Status light has to travel from a circuit board to the front of a power unit. x from the centreline, y back from the steel front panel's face, z up from the underside.
- Three lamps on the board's top (z 7) shine upward at x −46, −41 and −36, y 12.5.
- The panel has holes of 2.9 diameter at those x positions, z 9.8.
- The plastic trim in front has holes of 2.8 on the same axes. Its face is 1.5 thick, from y −6 to −4.5, and the space between it and the panel is free.
- The light should end flush with the trim and be seen from the aisle.
- No screws or glue.
- Inside a mains unit, air up to 65 °C.
- 200,000 sets a year.

Three lamps 5 mm apart could have three loose rods, but one moulding is a single thing to place. I use clear PC V0, which stands the heat and the flame rating.

Each rod is 2.6 in diameter, from the trim's face at y −6 to just past the lamp. Its rear end is cut at 45 degrees above the lamp. PC reflects totally beyond about 39 degrees, so the face turns the light forward without a coating.

A collar of 3.6 diameter fills the 4.5 mm between trim and panel. It fits through neither hole, so the guide is held both ways. A web 1.5 thick joins the collars. The mould parts through the rods' axes and along the mirror faces, with the gate at the side of a collar, away from the light's path.

CAD program (FreeCAD, mm):

```python
"""Light guide. Three rods on a web, shut in between bezel and front plate.

x and y are the unit's; z is 0 at the rods' axes, 9.8 above the unit's underside.
"""

import FreeCAD as App
import Part
from FreeCAD import Vector

BEZEL_D = 6
WALL = 1.5
LAMP_X = (-46, -41, -36)
LAMP_Y = 12.5
LAMP_D = 2.6

end, shoulder, d = LAMP_Y + LAMP_D / 2 - 0.3, WALL - BEZEL_D, LAMP_D / 2

# turns the light of the board's lamps to the front
mirror = Part.Face(Part.makePolygon([
    Vector(-LAMP_D, LAMP_Y - LAMP_D, LAMP_D),
    Vector(-LAMP_D, LAMP_Y + LAMP_D, -LAMP_D),
    Vector(-LAMP_D, LAMP_Y + LAMP_D, LAMP_D),
    Vector(-LAMP_D, LAMP_Y - LAMP_D, LAMP_D),
])).extrude(Vector(2 * LAMP_D, 0, 0))

rod = Part.makeCylinder(d, BEZEL_D + end, Vector(0, -BEZEL_D, 0), Vector(0, 1, 0))
collar = Part.makeCylinder(d + 0.5, -shoulder, Vector(0, shoulder, 0), Vector(0, 1, 0))
rod = rod.fuse(collar).cut(mirror)

guide = Part.makeBox(
    LAMP_X[2] - LAMP_X[0], 3, WALL,
    Vector(LAMP_X[0], shoulder / 2 - 3 / 2, -WALL / 2),
)
for x in LAMP_X:
    guide = guide.fuse(rod.translated(Vector(x, 0, 0)))

result = guide.removeSplitter()
Part.show(result)
```
